- Valve housing of a suction pool cleaner: leads water to two tubes in turn and carries the other pieces.
- Datum: floor z = 0, foot axis x = y = 0. Line u rises from z = 32 at 45° toward -x; v is square to it, upward.
- Tubes: 34 mm outside, v = ±23, u = 118 to 142.
- Flapper: 30° wedge, nose radius 5 at u = 100, reaching 75 from there (80 over all), 40.4 to 42 wide; rocks 10° each way and seals on the housing.
- Flange at z = 22: four 3.5 mm screws, x = -23 and 27, y = ±27.5. Baffle screw and peg: x = -36, y = ±27.5, on ears 9 wide and 2.5 thick that lie on the flange.
- Back plate: radius 62, x = 48 at z = 22, leaning forward 0.65 per mm; two tabs, 2 x 2.3, at y = ±24, z = 73.
- Strap ends: 12 x 4.2 at v = 46, barbs catching at u = 107.7; 15 x 4.4 at v = -46, barbs catching at u = 51.5 or, cut shorter, at 38.7.
- Deflector ring: hub legs 39.6 over all, standing on u = 142; two inward barbs on 9 mm tabs at v = 0, catching at u = 139.3.
- Side inflow must pass 12 mm gravel.
- 150 N along the tubes; sun, chlorine; 50,000 a year.

The flapper seals on this piece millions of times, so no parting line may cross a seat. I mould it in ASA, which stands the sun, with the tubes' direction along the cores' draw. One core forms sockets and ports. The other forms chamber and seats and leaves through the open back, where the plate goes on.

The seats stand 25° from the middle: 15° for the wedge and 10° for its swing. Between them a recess of 5.2 mm radius holds the nose. The chamber is 41.4 mm wide there and widens toward the foot for draft.

The wall over the seats is about 3 mm. Each tube has a socket 24 mm deep, and ribs tie the two together; the edges of the first also hold the ring's barbs. A tunnel about 15 mm high through both sides lets the gravel in.

The screws stand at 45° to the cores, so their 2.8 mm pilots are drilled, 12 mm deep. Side pockets keep the pillars round them from sinking.

CAD program (build123d, mm):

```python
"""Valve body."""

import functools
from math import cos, radians, sin, tan
from build123d import *

LEAN = 45  # tubes to floor
AXIS_Z = 32  # where the line between the tubes meets the foot's axis
DRAFT, BORE_DRAFT = 1, 0.6
PLAY = 0.2  # a side, between mouldings
LEAD_IN = 0.6
WALL, RIB = 3, 2.6
TUBE_D = 34
TUBE_V = 23
BODY_MOUTH = 142
SOCKET_D, SOCKET_DEPTH, SOCKET_PLAY, PORT_D = 40, 24, 0.1, 31
TUBE_START = BODY_MOUTH - SOCKET_DEPTH
BASE_Z = 22
FLANGE_D = 130
BOSS_D, BOSS_Y, BOSS_CONE = 8, 27.5, 1
FRONT_BOSS_X, REAR_BOSS_X, BAFFLE_BOSS_X = -23, 27, -36
FOOT_SCREWS = [(x, side * BOSS_Y) for x in (FRONT_BOSS_X, REAR_BOSS_X) for side in (-1, 1)]
PILOT_D = 2.8
PILOT_SINK_D = 3.6
PILOT_DEPTH = 12
BOSS_POCKETS, POCKET_W, POCKET_Y = ((4.8, 6.3), (10.8, 15.5)), 5, 24.8  # from and to, above a pilot's mouth; they keep the pillars from sinking
APEX_U = 100
NOSE_R = 5
SEAT_ANGLE = 25
CHAMBER_W = 41.4  # at the nose; it widens from there by its draft
THROAT_U, THROAT_V, THROAT_D = 28, 21, 25  # far end of each tapered port
BAFFLE_T = 2.5
BAFFLE_FRONT = -45
EAR_W = 9
BODY_W = 50
BACK_R, BACK_X, BACK_SLOPE = 65, 51, 0.65  # the curved back: radius in plan, foot, run for each mm of rise
BROW_H, BROW_OUT = 11, 2
NOTCH_X = 3
NOTCH_Y = 23
NOTCH_Z = 73
NOTCH_H = 2.4
WINDOW_X, WINDOW_TOP, SKIRT_W = -13, 37.3, (96, 82)
UPPER_FIN = dict(x=12, z=54, r=108, sweep=56, edge=[(-77, 25), (-40, 35), (23, 39)], tail=38)
LOWER_FIN = dict(x=-14, z=39, r=50, sweep=80, edge=[(-64, 24), (-30, 40), (31, 45)], tail=BACK_X + 0.5)
SPINE = [(108, 36), (108, 43.4), (27, 37.5), (27, 33)]  # (u, v)
WEB_W, BODY_WEBS = 34, (BODY_MOUTH - RIB / 2, 129, 117)
BODY_BARS = (135, 122, 109)
BRACKET = [(39, -88), (30, -82)]  # height and nose of the ribs that take the bumper strap; along it they are 12.7 apart
BRACKET_NOSE_W = 22
RING_SEAT_V, RING_SEAT_H, RING_SEAT_T = 13, 4, 3  # ears on the first web that key the ring's tabs and keep its legs together
STRAP_W = 15
STRAP_T = 4.4
STRAP_V = 46
TONGUE_W = 12
BAR_V, BAR_H, BAR_W, CLIP_WALL = 39, 28, 32, 2
BUMPER_END = 35
TAB_W = 9
FAR = 400
TUBES = Plane((0, 0, AXIS_Z), x_dir=(sin(radians(LEAN)), 0, cos(radians(LEAN))), z_dir=(-cos(radians(LEAN)), 0, sin(radians(LEAN))))
TUBE_SIDE = Plane(TUBES.origin, x_dir=TUBES.z_dir, z_dir=(0, 1, 0))  # sketches in (u, v)
BOTH = (-1, 1)
LOW = (Align.CENTER, Align.CENTER, Align.MIN)


def at(u, v=0, y=0):
    return TUBES.from_local_coords((v, y, u))


def run(depth, angle=BORE_DRAFT):
    """What a draft gains over a depth."""
    return depth * tan(radians(angle))


def turned(*profile):
    """A solid about Z through the corners (r, z)."""
    with BuildPart() as part:
        with BuildSketch(Plane.XZ):
            Polygon(*profile, align=None)
        revolve(axis=Axis.Z)
    return part.part


def pin(d, root, tip, draft=BORE_DRAFT, mouth=0):
    """A pin or a cored hole along Z, d across at its tip and wider toward its root, with a chamfered mouth there."""
    r, way = d / 2 + run(abs(tip - root), draft), 1 if tip > root else -1
    lead = [(r + mouth, root), (r, root + way * mouth)] if mouth else [(r, root)]
    return turned((0, root), *lead, (d / 2, tip), (0, tip))


def web(outline, thick=RIB):
    """A rib on XY with this outline, thinner toward both sides for the mould that parts at y = 0."""
    reach = outline.bounding_box().max.Y + 1
    with BuildPart() as part:
        with BuildSketch(Plane.YZ):
            Polygon(*diamond(thick, reach), align=None)
        extrude(amount=FAR, both=True)
        extrude(outline, amount=thick, both=True, mode=Mode.INTERSECT)
    return part.part


def diamond(thick, reach):
    edge = thick / 2 - run(reach)
    return [(-reach, -edge), (0, -thick / 2), (reach, -edge), (reach, edge), (0, thick / 2), (-reach, edge)]


def oval(length, width, x=0):
    with BuildSketch() as sketch:
        with Locations((x, 0)):
            Ellipse(length / 2, width / 2)
    return sketch.sketch


def outline(*corners):
    with BuildSketch() as sketch:
        Polygon(*corners, align=None)
    return sketch.sketch


def socket_web(width):
    """A rib that ties the two sockets together."""
    return web(outline((-TUBE_V, -width / 2), (TUBE_V, -width / 2), (TUBE_V, width / 2), (-TUBE_V, width / 2)))


def socket_bore():
    """A tube's cemented seat, from its mouth at z = 0."""
    return pin(TUBE_D + SOCKET_PLAY, 0, SOCKET_DEPTH, mouth=LEAD_IN)


def strap_slot(width, length, mouth=0):
    """The drafted way for a strap's end, tight at z = 0 and wider toward z = length, where it has a lead-in."""
    with BuildPart() as part:
        for z, lead in ((-1, 0), (length - mouth, 0), (length, mouth))[:3 if mouth else 2]:
            with BuildSketch(Plane.XY.offset(z)):
                Rectangle(STRAP_T + 2 * (PLAY + run(z) + lead), width + 2 * (PLAY + run(z) + lead))
        loft(ruled=True)
    return part.part


def clip(bars):
    """Three bars and a spine over the upper socket, round a closed sleeve that keeps a tongue's barbs shut until they are out."""
    low, high = min(bars), max(bars)
    half, roof = TONGUE_W / 2 + 2 * PLAY + CLIP_WALL, STRAP_V + STRAP_T / 2 + 2 * PLAY + CLIP_WALL
    with BuildPart() as part:
        with Locations(*[(0, 0, u) for u in bars]):
            add(web(oval(BAR_H, BAR_W, BAR_V)))
        with BuildSketch(Plane.XY.offset(low)):
            Polygon((BAR_V, -half), (roof, -half), (roof + run(half, DRAFT), 0), (roof, half), (BAR_V, half), align=None)
            with Locations((roof, 0)):
                Rectangle(WALL, RIB)
        extrude(amount=high - low)
    return part.part


def wedge(radius, angle, length):
    """A V with a round nose at the origin, opening toward -x."""
    s, c = sin(radians(angle)), cos(radians(angle))
    with BuildSketch() as sketch:
        with BuildLine():
            nose = ThreePointArc((radius * s, -radius * c), (radius, 0), (radius * s, radius * c))
            Polyline(nose @ 1, (radius * s - length * c, radius * c + length * s), (radius * s - length * c, -radius * c - length * s), nose @ 0)
        make_face()
    return sketch.sketch


def back(inset=0):
    """All that lies before the body's curved, sloping back."""
    low = -BASE_Z
    with BuildPart() as part:
        with BuildSketch(Plane.XY.offset(low)):
            with Locations((BACK_X - BACK_R + (BASE_Z - low) * BACK_SLOPE, 0)):
                Circle(BACK_R - inset)
                Rectangle(FAR / 2, 2 * (BACK_R - inset), align=(Align.MAX, Align.CENTER))
        extrude(amount=FAR / 2, dir=(-BACK_SLOPE, 0, 1))
    return part.part


def chamber_half(u):
    """Half the valve chamber's width."""
    return CHAMBER_W / 2 + run(APEX_U - u)


@functools.cache
def chamber():
    """The valve chamber between its two seats, open toward the foot."""
    with BuildPart() as part:
        extrude(TUBE_SIDE * Pos(APEX_U, 0) * wedge(NOSE_R + PLAY, SEAT_ANGLE, FAR / 2), amount=BODY_W / 2, both=True, taper=BORE_DRAFT)
        with BuildSketch(TUBES * Plane.YZ):
            Polygon(*[(side * chamber_half(u), u) for side, u in ((-1, -APEX_U), (1, -APEX_U), (1, TUBE_START), (-1, TUBE_START))], align=None)
        extrude(amount=FAR / 2, both=True, mode=Mode.INTERSECT)
    return part.part


def port(side, wall=0):
    """The tapered way from a seat to its tube; with wall, its outside."""
    with BuildPart() as part:
        with BuildSketch(TUBES.offset(THROAT_U)):
            with Locations((side * THROAT_V, 0)):
                Circle(THROAT_D / 2 + wall)
        with BuildSketch(TUBES.offset(TUBE_START)):
            with Locations((side * TUBE_V, 0)):
                Circle((SOCKET_D if wall else PORT_D) / 2)
        loft()
    return part.part


def fin_plan(edge, tail, **_):
    with BuildSketch() as sketch:
        with BuildLine():
            left, right = ThreePointArc(*edge), ThreePointArc(*[(a, -b) for a, b in edge])
            ThreePointArc(left @ 1, (tail, 0), right @ 1)
            Line(left @ 0, right @ 0)
        make_face()
    return sketch.sketch


def fin(x, z, r, sweep, edge, tail):
    """A fin along the body's sides: level behind x, swept up before it on radius r; edge and tail give its plan."""
    section = Plane((x, 0, z), x_dir=(0, 1, 0), z_dir=(1, 0, 0)) * outline(*diamond(WALL, SKIRT_W[0] / 2))
    with BuildPart() as part:
        revolve(section, Axis((x, 0, z + r), (0, 1, 0)), sweep)
        extrude(section, amount=tail - x + 1, dir=(1, 0, 0))
        extrude(fin_plan(edge, tail), amount=FAR, mode=Mode.INTERSECT)
        add(back(WALL), mode=Mode.INTERSECT)
    return part.part


def skirt():
    """The wide lower part round the side windows, up to the lower fin."""
    top, front = LOWER_FIN["z"], WINDOW_X - RIB
    with BuildPart() as part:
        for x in (-BACK_R, BACK_R):
            with BuildSketch(Plane.YZ.offset(x)):
                low, high = (width / 2 - run(x, DRAFT) for width in SKIRT_W)
                Polygon((-low, BASE_Z), (low, BASE_Z), (high, top), (-high, top), align=None)
        loft()
        with BuildSketch():
            Polygon((front - run(BACK_R), 0), (front, -BACK_R), (FLANGE_D, -BACK_R), (FLANGE_D, BACK_R), (front, BACK_R), align=None)
        extrude(amount=top, mode=Mode.INTERSECT)
    return part.part


def window():
    """The tunnel from side to side through which water comes in above the flange."""
    grow = run(SKIRT_W[0] / 2)
    with BuildPart() as part:
        with BuildSketch(Plane.XZ) as side:
            Polygon((WINDOW_X + grow, 0), (FLANGE_D, 0), (FLANGE_D, WINDOW_TOP - grow), (WINDOW_X + grow, WINDOW_TOP - grow), align=None)
            fillet(side.vertices().group_by(Axis.Y)[-1].sort_by(Axis.X)[0], WALL)
        extrude(amount=BACK_R, both=True, taper=-BORE_DRAFT)
    return part.part


def pillar(x, side):
    """A screw boss that leans on the body's side, from the base up to the lower fin."""
    r = BOSS_D / 2
    with BuildPart() as part:
        with BuildSketch(Plane.XY.offset(BASE_Z)):
            with BuildLine():
                cap = ThreePointArc((x - r, side * BOSS_Y), (x, side * (BOSS_Y + r + PLAY)), (x + r, side * BOSS_Y))
                Polyline(cap @ 1, (x + r + PLAY / 2, side * CHAMBER_W / 2), (x - r - PLAY / 2, side * CHAMBER_W / 2), cap @ 0)
            make_face()
        if x > LOWER_FIN["x"]:
            extrude(amount=LOWER_FIN["z"] - BASE_Z, dir=(0, 0, 1))
            add(back(WALL), mode=Mode.INTERSECT)
        else:
            extrude(amount=LOWER_FIN["z"] - BASE_Z + 10, dir=(0, 0, 1))
            with Locations(Plane.XZ * Pos(LOWER_FIN["x"], LOWER_FIN["z"] + LOWER_FIN["r"])):
                Cylinder(LOWER_FIN["r"], FAR, mode=Mode.SUBTRACT)
    return part.part


def ear_notch():
    """Room for the baffle's two ears, across the body's underside."""
    with BuildPart() as part:
        with Locations((BAFFLE_BOSS_X, 0, BASE_Z - 1)):
            Box(EAR_W + 1, 2 * BOSS_Y + EAR_W + 1, BAFFLE_T + 1, align=LOW)
    return part.part


def boss_cone(grow=0):
    """The cone under a screw pillar that centres the flange; with grow, its seat there."""
    r, low = BOSS_D / 2 - PLAY + grow, -BOSS_CONE
    return turned((0, 0), (r, 0), (r + 1.1 * low, low), (0, low))


BODY_PILOTS = [(x, y, BASE_Z - BOSS_CONE) for x, y in FOOT_SCREWS] + [(BAFFLE_BOSS_X, side * BOSS_Y, BASE_Z + BAFFLE_T) for side in BOTH]


def boss_pockets():
    """Core out each screw pillar from the side."""
    with BuildPart() as part:
        for x, y, z in BODY_PILOTS:
            side = 1 if y > 0 else -1
            for low, high in BOSS_POCKETS:
                with BuildSketch(Plane((x, side * POCKET_Y, z + (low + high) / 2), x_dir=(1, 0, 0), z_dir=(0, side, 0))):
                    Rectangle(POCKET_W, high - low)
                extrude(amount=BOSS_D, taper=-BORE_DRAFT)
    return part.part


def clip_slot():
    """The way for the upper strap's lower tongue."""
    low = min(BODY_BARS) - RIB / 2
    return TUBES * Pos(STRAP_V, 0, low) * strap_slot(TONGUE_W, max(BODY_BARS) + RIB / 2 - low, LEAD_IN)


def bracket_catch(z):
    """Where along the bumper strap the barbs catch under the bracket's rib at this height."""
    return ((z - RIB / 2 - AXIS_Z) + (STRAP_V - STRAP_T / 2 - 2 * PLAY) * cos(radians(LEAN))) / sin(radians(LEAN))


def bracket():
    """Two ribs that take the bumper strap's flat tab, each with a square face for its barbs underneath."""
    root = BAFFLE_FRONT - 2
    with BuildPart() as part:
        for z, nose in BRACKET:
            with Locations((0, 0, z)):
                add(web(outline((root, BODY_W / 2 - 0.5), (nose + 3, BRACKET_NOSE_W / 2), (nose, 0), (nose + 3, -BRACKET_NOSE_W / 2), (root, 0.5 - BODY_W / 2))))
            with BuildSketch(TUBE_SIDE * Pos(bracket_catch(z), STRAP_T / 2 - STRAP_V)):
                Polygon((0, 0), (0, -STRAP_T), (STRAP_T + 2, -STRAP_T), (2, 0), align=None)
            extrude(amount=STRAP_W / 2 + WALL, both=True)
    return part.part


def bracket_slot():
    mouth = bracket_catch(BRACKET[0][0]) + 4 * RIB
    return TUBES * Pos(-STRAP_V, 0, mouth) * Rot(180, 0, 0) * strap_slot(STRAP_W - PLAY, mouth - BUMPER_END + 2)


def notches():
    """The notch in the end of each brow."""
    with BuildPart() as part:
        with Locations(*[(NOTCH_X, side * (NOTCH_Y + WALL), NOTCH_Z) for side in BOTH]):
            Box(BACK_X, 2 * WALL, NOTCH_H, align=(Align.MIN, Align.CENTER, Align.CENTER))
    return part.part


def body_sockets():
    return [TUBES * Pos(side * TUBE_V, 0, BODY_MOUTH) * Rot(180, 0, 0) * socket_bore() for side in BOTH]


def ring_seat(edge, grow=0):
    """A pair of bars across the body's mouth, one each side of the ring's tabs; edge is half their section, as (y, u)."""
    start = TAB_W / 2 + PLAY - grow
    with BuildPart() as part:
        for v in (start, -RING_SEAT_V - grow):
            with BuildSketch(Plane.YZ.offset(v)):
                Polygon(*edge, *[(-y, u) for y, u in edge[-2:0:-1]], align=None)
            extrude(amount=RING_SEAT_V + grow - start)
    return TUBES * part.part


LEG_Y, SEAT_TOP = TUBE_D / 2 + RIB + 2 * PLAY, BODY_MOUTH + RING_SEAT_H


def ring_seat_room():
    """The room for the hub's legs between the ears."""
    return ring_seat([(0, BODY_MOUTH - run(LEG_Y)), (LEG_Y, BODY_MOUTH), (LEG_Y, SEAT_TOP - LEAD_IN), (LEG_Y + LEAD_IN, SEAT_TOP), (LEG_Y + LEAD_IN, SEAT_TOP + 1), (0, SEAT_TOP + 1)], 0.1)


@functools.cache
def housing():
    """The valve housing with a brow along each shoulder, and the skirt round the side windows, back to the sloping back."""
    with BuildPart() as part:
        extrude(TUBE_SIDE * Pos(APEX_U, 0) * wedge(NOSE_R + PLAY + WALL, SEAT_ANGLE, 150), amount=BODY_W / 2, both=True, taper=DRAFT)
        with BuildSketch():  # draft for the back plate
            Polygon(*[(x, side * (BODY_W / 2 - run(x))) for x, side in ((-FAR, -1), (BACK_R, -1), (BACK_R, 1), (-FAR, 1))], align=None)
        extrude(amount=FAR, both=True, mode=Mode.INTERSECT)
        top = NOSE_R + PLAY + WALL - run(BODY_W / 2, DRAFT) - PLAY
        seat = Plane(at(APEX_U), x_dir=(0, 1, 0), z_dir=(cos(radians(LEAN - SEAT_ANGLE)), 0, -sin(radians(LEAN - SEAT_ANGLE))))
        for side in BOTH:
            with BuildSketch(seat):
                y = side * BODY_W / 2
                Polygon((y - side, top), (y + side * PLAY, top), (y + side * BROW_OUT, top - BROW_H), (y - side, top - BROW_H - 1), align=None)
            extrude(amount=100, dir=seat.z_dir)
        add(skirt())
        add(back(), mode=Mode.INTERSECT)
        split(bisect_by=Plane.XY.offset(BASE_Z))
    return part.part


@functools.cache
def body_moulding():
    """The valve body as it leaves the mould. Seats, nose recess, ports and sockets are one piece, without a seam."""
    with BuildPart() as part:
        add(housing())
        add(back(WALL), mode=Mode.INTERSECT)
        # Ports and sockets, the webs between them, the spine and the upper strap's clip
        for side in BOTH:
            add(port(side, WALL))
            with Locations(TUBES * Pos(side * TUBE_V, 0, TUBE_START)):
                Cylinder(SOCKET_D / 2, SOCKET_DEPTH, align=LOW)
        with Locations(*[TUBES * Pos(0, 0, u) for u in BODY_WEBS]):
            add(socket_web(WEB_W))
        add(ring_seat([(0, BODY_MOUTH - RIB - 0.1), (LEG_Y + RING_SEAT_T, BODY_MOUTH - RIB + 0.15), (LEG_Y + RING_SEAT_T, SEAT_TOP), (0, SEAT_TOP)]))
        add(ring_seat_room(), mode=Mode.SUBTRACT)
        extrude(TUBE_SIDE * outline(*SPINE), amount=RIB / 2, both=True)
        add(TUBES * clip(BODY_BARS))
        # Fins, the bumper strap's bracket, the windows and the screw pillars
        add([fin(**UPPER_FIN), fin(**LOWER_FIN), bracket()])
        add(window(), mode=Mode.SUBTRACT)
        add([pillar(x, side) for x in (FRONT_BOSS_X, REAR_BOSS_X, BAFFLE_BOSS_X) for side in BOTH])
        with Locations(*[(x, y, BASE_Z) for x, y in FOOT_SCREWS]):
            add(boss_cone())
        # Water ways and slots
        add(chamber(), mode=Mode.SUBTRACT)
        add([port(side) for side in BOTH] + body_sockets(), mode=Mode.SUBTRACT)
        add([ear_notch(), clip_slot(), bracket_slot(), notches(), boss_pockets()], mode=Mode.SUBTRACT)
    return part.part


@functools.cache
def make_valve_body():
    """Its cores draw along the tubes, so the upright pilot holes are drilled"""
    r, sink = PILOT_D / 2, PILOT_SINK_D / 2
    with BuildPart() as part:
        add(body_moulding())
        with Locations(*BODY_PILOTS):
            add(turned((0, 0), (sink, 0), (r, sink - r), (r, PILOT_DEPTH), (0, PILOT_DEPTH + 0.6 * r)), mode=Mode.SUBTRACT)
    return part.part


result = make_valve_body()
```
